In each pump a flexible wall has to separate photoresist above from mineral oil below, and pass the oil's movement on. It moves 8.1 mL either way from flat. It lies between two domes 69 mm across: one 6.2 mm deep in the body below, with 2 mm oil holes, and one 5.6 mm deep in the head above. Both blend into their rims at a 20 mm radius. The rims clamp it between two O-rings, whose grooves run from 69.7 to 73.9 mm diameter. It sits in an 80 mm recess. A 2 mm pin, 38.9 mm from the axis, passes it and must stop it turning. Both liquids reach 8 bar together. The resist contains PGMEA and ethyl lactate. Air at 4 bar can be let in above it once it is clamped, before the oil goes in. Yearly need: 600.

PTFE withstands the resist's solvents and the oil. Because both liquids are at nearly the same pressure, the wall can be a film of just 0.25 mm.

Moving 8.1 mL over 69 mm makes a bulge about 4.3 mm high, which stretches the film by 2/3 x (4.3 / 34.5)² = 1%. Bending over the 20 mm blend adds 0.125 / 20 = 0.6%. A 1 mm sheet would add 2.5% there. Flex life is still to be tested.

The film is cut flat by laser. Air at 4 bar then sets it into the body's dome, so it runs slack and needs no forming tool. The beam touches only the rim outside the seals.

The disc is 79.8 mm across, 0.1 mm clear of its recess all round. A notch 2.5 mm wide fits over the pin and ends 0.8 mm outside the seal groove, so it opens no leak path.

The part in OpenSCAD (millimetres):

```openscad
// Diaphragm.

$fn = 192;

HEAD_D = 80;
HEAD_T = 4.5;
KEY_R = 38.9;
NOTCH = 2.5;
FILM = 0.25;
eps = 0.01;

module rod(d, z0, z1) {
    translate([0, 0, min(z0, z1)])
        cylinder(d = d, h = abs(z1 - z0));
}

NOTCH_R = KEY_R + 0.1;

module notch(side) {
    translate([0, 0, -eps])
        linear_extrude(HEAD_T + eps)
            hull()
                for (x = [NOTCH_R, NOTCH_R + 2 * NOTCH])
                    translate([side * x, 0])
                        circle(d = NOTCH);
}

difference() {
    rod(HEAD_D - 0.2, 0, FILM);
    notch(-1);
}
```
